- Carries one end of a belt drive's shaft and closes the hole through which that shaft is fitted.
- Datum: the outer face of the pulley box's side wall, on the shaft axis.
- Wall: 12 mm thick, face 100 × 84 mm, with a 58 mm bore. M5 threads at (±34, ±29).
- Bearing: 17 × 40 × 12 mm, with its inner side 14 mm inside the datum. The shaft ends 2.5 mm inside the datum.
- The shaft's other bearing stops it endwise in one direction. This end must stop it in the other, with about 0.25 mm of float.
- Radial load up to 1.8 kN, at 1,200 rpm.
- Indoor air; the bearing is sealed.
- 800 needed each year.

The shaft runs true only if the bearing seat is concentric with the wall's bore. So the housing has a 57.95 mm spigot, and spigot and bearing seat are cut in one set-up. The spigot carries the 1.8 kN straight into the wall, and the screws only hold the housing in.

The spigot is 14 mm long and reaches the bearing's inner side. Its 40 mm seat leaves a 9 mm wall. The seat is 12.25 mm deep for a 12 mm bearing, which gives the float. Behind it a 34 mm recess keeps the inner ring and shaft end from rubbing.

The flange is 84 × 72 × 8 mm and closed, so no separate cover is needed. M5 heads sink 5.5 mm into it. The part is milled from 6061.

CAD program (build123d, mm):

```python
"""Bearing housing."""

import math
from collections import namedtuple
from build123d import *

LEAD_IN = 0.5
BEARING_OD = 40
BEARING_W = 12
BEARING_LIP = 34
BOX_W = 98
SIDE_SCREW = (34, 29)
DRIVE_SPAN = 35
SPIGOT_D, SPIGOT_PLAY, HOUSING_L, HOUSING_H, HOUSING_T, HOUSING_R, END_PLAY = 58, 0.05, 84, 72, 8, 4, 0.25
CLEAR = {3: 3.4, 4: 4.5, 5: 5.5, 6: 6.6, 8: 9}
SINK = {4: (8, 4.5), 5: (9.5, 5.5), 6: (11, 6.5)}  # counterbores for ISO 4762
DRILL_POINT = 118
MOUTH = 0.3
DOWN = (0, 0, -1)
SIDES = (-1, 1)
Holes = namedtuple("Holes", "kind at face d depth pilot pilot_depth sink", defaults=(0, 0, None))


def drilled(d, depth, face, at, sink=None):
    """Through holes; sink is a counterbore's (diameter, depth)."""
    return Holes("drill", at, face, d, depth, sink=sink)


def four(a, b):
    return [(i * a, j * b) for i in SIDES for j in SIDES]


def hole_shape(row):
    r = row.d / 2
    if row.sink:
        side = [(row.sink[0] / 2, 0), (row.sink[0] / 2, -row.sink[1]), (r, -row.sink[1])]
    else:
        side = [(r + MOUTH, 0), (r, -MOUTH)] if row.kind == "ream" else [(r, 0)]
    side.append((r, -row.depth))
    if row.pilot_depth:
        p = row.pilot / 2
        side += [(p, -row.depth), (p, -row.pilot_depth), (0, -row.pilot_depth - p / math.tan(math.radians(DRILL_POINT / 2)))]
    else:
        side.append((0, -row.depth))
    with BuildPart() as shape:
        revolve(Plane.XZ * outline([(0, 0), *side]), Axis.Z)
    return shape.part


def drill(rows):
    """Cuts rows of holes into the part being built."""
    for row in rows:
        shape = hole_shape(row)
        with Locations(*[Plane(point, z_dir=row.face) for point in row.at]):
            add(shape, mode=Mode.SUBTRACT)


HOUSING_HOLES = {"screws": drilled(CLEAR[5], HOUSING_T, DOWN, [(x, y, -HOUSING_T) for x, y in four(*SIDE_SCREW)], SINK[5])}


def outline(corners):
    """A closed sketch through (u, v) corners; a third number rounds that corner."""
    with BuildSketch() as sketch:
        with BuildLine():
            Polyline(*[c[:2] for c in corners], close=True)
        make_face()
        for radius in sorted({c[2] for c in corners if len(c) > 2}):
            spots = [Vector(c[:2]) for c in corners if c[2:] == (radius,)]
            fillet([v for v in sketch.vertices() if any((Vector(v) - s).length < 1e-6 for s in spots)], radius)
    return sketch.sketch


def turned(profile):
    """A solid of revolution about z, from (r, z) corners."""
    with BuildPart() as piece:
        revolve(Plane.XZ * outline(profile), Axis.Z)
    return piece.part


SPIGOT_L = BOX_W / 2 - DRIVE_SPAN
HOUSING_SEAT = SPIGOT_L - BEARING_W - END_PLAY  # height of the bearing's shoulder

r = (SPIGOT_D - SPIGOT_PLAY) / 2
spigot = turned([(0, 0), (r, 0), (r, SPIGOT_L - LEAD_IN), (r - LEAD_IN, SPIGOT_L), (0, SPIGOT_L)])
seat = turned([(0, 0), (BEARING_LIP / 2, 0), (BEARING_LIP / 2, HOUSING_SEAT), (BEARING_OD / 2, HOUSING_SEAT), (BEARING_OD / 2, SPIGOT_L - LEAD_IN), (BEARING_OD / 2 + LEAD_IN, SPIGOT_L), (0, SPIGOT_L)])
with BuildPart() as housing:
    with BuildSketch():
        RectangleRounded(HOUSING_L, HOUSING_H, HOUSING_R)
    extrude(amount=-HOUSING_T)
    add(spigot)
    add(seat, mode=Mode.SUBTRACT)
    drill(HOUSING_HOLES.values())

result = housing.part
```
